What the shaft does: it is the shoulder pivot of a small robot arm, and turns with the arm. Free wheels for the outer joints also run on it.

- Datum: the arm's middle plane.
- Two ball bearings, 15 mm bore. Their outer faces are 175 mm apart, and the shaft must be held endwise against both.
- Shim rings of about 1.5 mm go in at one end, to leave 0.1 to 0.2 mm of float.
- Two arm hubs, 15 mm bore, from 35.5 to 80.4 mm each side of the middle, held by set screws.
- Between the hubs, wheels on bronze bushes of 15.04 mm bore.
- Belt loads at peak: 580 N in the middle, and 230 N at 24 mm each side.
- The chain that lifts the arm pulls on one hub, 58.4 mm from the middle, with 840 N at peak.
- Hubs, wheels and bearings all go on from the ends.
- 150 a year, indoors.

Everything has to slide on from the ends, so the shaft has one diameter throughout: 14.98 mm, which slips into the 15 mm bores of bearings and hubs.

It is C45 bright bar, faced and grooved on the lathe. Grinding follows, because the bronze bushes run directly on it. Blackening protects it.

The hubs ride on the shaft, and the bearings carry it. These are 7 mm wide, so the span between their middles is 168 mm. With all pulls taken one way, the bending moment in the middle is 580 x 168 / 4 + 230 x 60 + 840 x 25.6 / 2 = 48.9 N m, or 148 MPa. That is under half of the 340 MPa at which even normalised C45 yields.

Two circlips hold it endwise. Their grooves, 14.3 mm in diameter and 1.1 mm wide, have inner faces 176.7 mm apart and outer faces 178.9 mm apart. The circlips, 1 mm thick, bear on the outer faces, which leaves 178.9 - 2 - 175 = 1.9 mm for shims and float. At these sizes 1.5 mm of shims would leave 0.4 mm of float, so 1.7 to 1.8 mm go in, to leave 0.1 to 0.2 mm. They lie outside the bearings, where the shaft carries no bending. With 1.9 mm left beyond each groove, the shaft is 182.7 mm long. Both ends are chamfered 0.5 mm to lead into the bores.

The part in build123d (millimetres):

```python
"""Shoulder shaft. The origin is the shaft's own middle, which lies 0.75 mm from the arm's middle plane, toward the end with the shims."""

from build123d import *

LEAD_IN = 0.5
CHEEK_Z = 76
CHEEK_T = 10
SHOULDER_BEARING = (15, 28, 7)


def half_section(*points):
    """The half section of a turned piece from (diameter, z) corners; a third number chamfers that corner."""
    plain, out = [Vector(p[0] / 2, 0, p[1]) for p in points], []
    for k, p in enumerate(points):
        out += [plain[k] + (plain[j % len(plain)] - plain[k]).normalized() * p[2] for j in (k - 1, k + 1)] if len(p) > 2 else [plain[k]]
    return Face(Wire.make_polygon(out))


CIRCLIP = {8: (7.6, 0.8, 3.2), 12: (11.5, 1, 3.3), 15: (14.3, 1, 3.6)}  # DIN 471: groove, thickness, lug
BEARING_FLANGE = 1.5
SHOULDER_CLIP_Z = CHEEK_Z + CHEEK_T + BEARING_FLANGE + 0.1
SHIM_PACK = 1.5  # nominal; the DIN 988 shims under one circlip are picked to leave 0.1 to 0.2 of float


def clipped_shaft(d, fit, clip_z, end, centre=0):
    groove, t, _ = CIRCLIP[d]
    half = [(d - fit, clip_z), (groove, clip_z), (groove, clip_z + t + 0.1), (d - fit, clip_z + t + 0.1), (d - fit, end, LEAD_IN)]
    half += [(centre, end), (0, end - centre / 2)] if centre else [(0, end)]
    with BuildPart() as shaft:
        revolve(half_section(*[(p[0], -p[1], *p[2:]) for p in half[::-1]], *half), Axis.Z)
    return shaft.part


clip_z = SHOULDER_CLIP_Z + SHIM_PACK / 2

result = clipped_shaft(SHOULDER_BEARING[0], 0.02, clip_z, clip_z + 3)
```
